Two electric rams steer an underwater vehicle's stern, and each needs an outer tube, two a year. All positions run from the tube's outer end, where a 30 mm rod slides out and must be sealed and wiped. Inside, a guide sleeve 40.25 mm across lies from 13.4 to 163 mm. A bearing carrier screws in with an M42 x 1.5 thread from 163 to 172 mm; its 43.94 mm land with an O-ring follows, and its collar stops the tube at 185 mm. The ram swings in a recess that leaves 53 mm across. Oil inside is kept 0.3 bar above the sea, which reaches 200 bar. The ram's zinc anode sits on the motor's can, beyond the carrier, and protects the tube through bare metal where tube and carrier meet. If the rod is driven out to its stop, the guide pushes on the tube with up to 600 N.

Because the oil follows the sea, the wall carries 0.3 bar and a 600 N push. 6061-T6 is ample, and everything that matters is round, so the tube is turned: 50 mm outside, 185 mm long, hard anodised and painted. The thread and the end face that meets the carrier's collar are masked and stay bare, or the zinc could not protect the tube.

The bore steps from 30.4 mm at the rod to 40.4 mm for the guide, whose thrust lands on that step. Then come the M42 x 1.5 thread and a 44 mm bore for the carrier's land, where the wall is thinnest at 3 mm.

Two grooves for 2 mm rings lie 3 and 10 mm from the end. The outer ring wipes, the inner one holds the oil. Left closed, the space between them would stay near surface pressure and load the inner ring with the full depth. A 2 mm hole between the grooves lets the sea in, so that ring sees only 0.3 bar. The hole must stay free of paint. Four shallow flutes, 90 x 6 mm, run along the outside and leave 3.3 mm of wall.

The part in FreeCAD (millimetres):

```python
"""Ram tube. z runs along its axis; the outer end, from which the brief measures, lies at z = 170."""

import FreeCAD as App
import Part
from FreeCAD import Vector

FORE = Vector(1, 0, 0)
UP = Vector(0, 0, 1)


def steps(start, *lengths):
    """(r, z) along one side of a turned piece, from (diameter, where it ends)."""
    points = []
    for d, end in lengths:
        points += [(d / 2, start), (d / 2, end)]
        start = end
    return points


def turned(outside, inside, edge=0.5, sharp=None):
    """The half section of a turned piece, its square edges chamfered except at z = sharp."""
    loop, section = [Vector(r, z, 0) for r, z in outside + inside[::-1]], []
    for a, b, c in zip(loop[-1:] + loop, loop, loop[1:] + loop[:1]):
        into, away = b - a, c - b
        size = min(edge, 0.4 * into.Length, 0.4 * away.Length)
        into.normalize()
        away.normalize()
        if b.y != sharp and into.cross(away).z > 0.99:
            section += [(p.x, p.y) for p in (b - into * size, b + away * size)]
        else:
            section.append((b.x, b.y))
    return section


def gland(bore, cord, z, side=-1, squeeze=0.2):
    """A groove for an ISO 3601 O-ring: (floor diameter, from, to)."""
    half = round(0.635 * cord, 1)
    return (round(bore + side * 2 * (1 - squeeze) * cord, 1), z - half, z + half)


RAM_D = 50
ROD_D = 30
RAM_NOSE = 170
FLUTE, FLUTE_Z, FLUTE_DEPTH = (90, 6), 260, 1.5
GUIDE_Z = 183
COLLAR_Z = (355, 361)
RAM_THREAD = 42
RAM_BORE = 40.4
RAM_LAND = 44
TUBE_THREAD = (344, 330)
TUBE_SECTION = turned(steps(RAM_NOSE, (RAM_D, COLLAR_Z[0])),
                      steps(RAM_NOSE, (ROD_D + 0.4, GUIDE_Z), (RAM_BORE, TUBE_THREAD[1]), (RAM_THREAD, TUBE_THREAD[0]), (RAM_LAND, COLLAR_Z[0])), 0.8, GUIDE_Z)
WIPER_Z, ROD_SEAL_Z = RAM_NOSE + 3, RAM_NOSE + 10  # the outer ring wipes the rod, the inner one holds the oil
TUBE_GROOVES = [gland(ROD_D, 2, z, 1) for z in (WIPER_Z, ROD_SEAL_Z)]


def revolved(points):
    """The solid that a closed (r, z) outline sweeps around the z axis."""
    wire = Part.makePolygon([Vector(r, 0, z) for r, z in points + points[:1]])
    return Part.Face(wire).revolve(Vector(0, 0, 0), UP, 360)


def groove(grooves, out_to):
    """Rings to cut, from the floor of each groove to the diameter out_to."""
    return [revolved([(floor / 2, start), (out_to / 2, start), (out_to / 2, end), (floor / 2, end)])
            for floor, start, end in grooves]


def slot(length, width, x, z):
    """An upright slot with round ends, centred at (x, 0, z) and facing along x."""
    r = width / 2
    low, high = z - length / 2, z + length / 2
    return Part.Face(Part.Wire([
        Part.LineSegment(Vector(x, r, low + r), Vector(x, r, high - r)).toShape(),
        Part.Arc(Vector(x, r, high - r), Vector(x, 0, high), Vector(x, -r, high - r)).toShape(),
        Part.LineSegment(Vector(x, -r, high - r), Vector(x, -r, low + r)).toShape(),
        Part.Arc(Vector(x, -r, low + r), Vector(x, 0, low), Vector(x, r, low + r)).toShape(),
    ]))


tube = revolved(TUBE_SECTION).cut(groove(TUBE_GROOVES, ROD_D))
tube.rotate(Vector(0, 0, 0), UP, 45)  # keeps the seam clear of the vent and the flutes

# lets the sea in between the rings so that neither bears the depth
seal_vent = Part.makeCylinder(2 / 2, 11 + 1, Vector(-RAM_D / 2 - 1, 0, (WIPER_Z + ROD_SEAL_Z) / 2), FORE)

flute = slot(*FLUTE, RAM_D / 2 - FLUTE_DEPTH, FLUTE_Z).extrude(FORE * (2 * FLUTE_DEPTH))
flutes = [flute.rotated(Vector(0, 0, 0), UP, a) for a in range(0, 360, 90)]

result = tube.cut([seal_vent] + flutes)
Part.show(result)
```
